The upper jaw of a cable connector rocks under its bolt, up to 12 degrees one way and 21 the other. The nut's washer needs a seat that stays square to the bolt all the while.

Interfaces:
- Jaw back: glass-filled polyamide, a convex arc of 28 mm radius about the rocking axis.
- Slot in that back for the bolt: 8.6 mm wide and 24 mm long, running round the arc.
- Two rails on the back, 21.6 mm apart and 1 mm high, run beside the seat.
- Bolt: M8.
- Washer: conical, 18 mm outside, resting on its rim.

The clamp force is 10.6 kN, and the plastic should see little more than 30 MPa. The part is exposed to rain for life. Make 300,000 a year.

A strip curved to the jaw's own 28 mm radius can slide round the arc and stay seated as the jaw tilts. It spans 58 degrees, which is 27 mm in plan at its inner face, and is 21 mm wide, leaving 0.3 mm to each rail. Less the slot, the contact is about 360 mm², or 29 MPa if the strip is stiff enough to spread the force evenly.

S355, 7 mm thick, is blanked, curved to its one radius in a die and pierced, then milled and zinc flake coated against rain. The 8.5 mm hole keeps the saddle on the bolt while the jaw moves beneath it.

A conical washer would rock on a round back. The crown is therefore milled 1.4 mm deep, which gives a flat 19.6 mm wide across the full width. It holds the washer's whole rim even when washer and saddle shift on the bolt. The corners are rounded to 1 mm.

A 2 mm strip with a flat coined 0.6 mm deep would fall short twice. The washer's 18 mm rim would overhang its 12 mm flat by 3 mm on each side and bear on two arcs, under half its length. And 2 mm is too thin to spread the force: at 29 MPa each end, reaching 7.6 mm beyond the flat, would put 13 N m on a section of 14 mm³. That is 930 MPa against a yield of 355 MPa, so the ends would lift and the plastic near the crown would take more than 29 MPa.

The flat is milled, as coining so much steel could spread it into the rails. Curving spreads it too: the inner face gets 11% shorter and so about 0.6 mm wider on each side, twice the gap to the rail. The blank is therefore 23 mm wide, and its sides are milled to 21 mm after curving.

Beside the hole 5.6 mm of steel is left, a section of 65 mm³. The jaw lifts each half with 5.3 kN at 7.2 mm from the middle, against the washer's rim at 5.7 mm, which makes 8 N m. The arc also forces the halves apart with 1.5 kN, 4.7 mm below the middle of that steel, which adds 7 N m. Bending and pull together come to about 250 MPa, under the yield. The 15 N m tilt each half by 0.0017 rad beside the hole, which lifts its end, 11.5 mm further out, by about 0.02 mm. The jaw, held by the cables near its ends, bows the same way, so the plastic near the crown sees little more than 29 MPa.

The washer sits 4.2 mm higher than on the 2 mm strip, so the bolt's designer is asked for a bolt longer by as much.

The part in OpenSCAD (millimetres):

```openscad
/* Saddle. */

$fn = 96;

eps = 0.01;
THROUGH = 40;
ARCH_R = 28;
SADDLE_W = 21;
SADDLE_T = 7;  // stiff enough to spread the clamp force
SADDLE_ARC = 58;
SADDLE_R = 1;
SADDLE_HOLE = 8.5;
SADDLE_TOP = ARCH_R + SADDLE_T - 1.4;  // milled flat, wider than the washer's rim

// Curved strip, arched over the Y axis
module strip() {
    rotate([0, -90, 90])
        rotate(-SADDLE_ARC / 2)
            rotate_extrude(angle = SADDLE_ARC, $fn = 360)
                translate([ARCH_R, -SADDLE_W / 2])
                    square([SADDLE_T, SADDLE_W]);
}

// Waste outside the rounded corner at +x, +y
module corner_cut() {
    rotate([0, SADDLE_ARC / 2, 0])
        translate([-SADDLE_R, SADDLE_W / 2 - SADDLE_R, ARCH_R - 1])
            linear_extrude(SADDLE_T + 2)
                difference() {
                    square(SADDLE_R + eps);
                    circle(SADDLE_R);
                }
}

difference() {
    strip();
    for (mx = [0, 1], my = [0, 1])
        mirror([mx, 0, 0])
            mirror([0, my, 0])
                corner_cut();
    cylinder(d = SADDLE_HOLE, h = 2 * THROUGH, center = true);
    translate([-THROUGH / 2, -THROUGH / 2, SADDLE_TOP])
        cube(THROUGH);
}
```
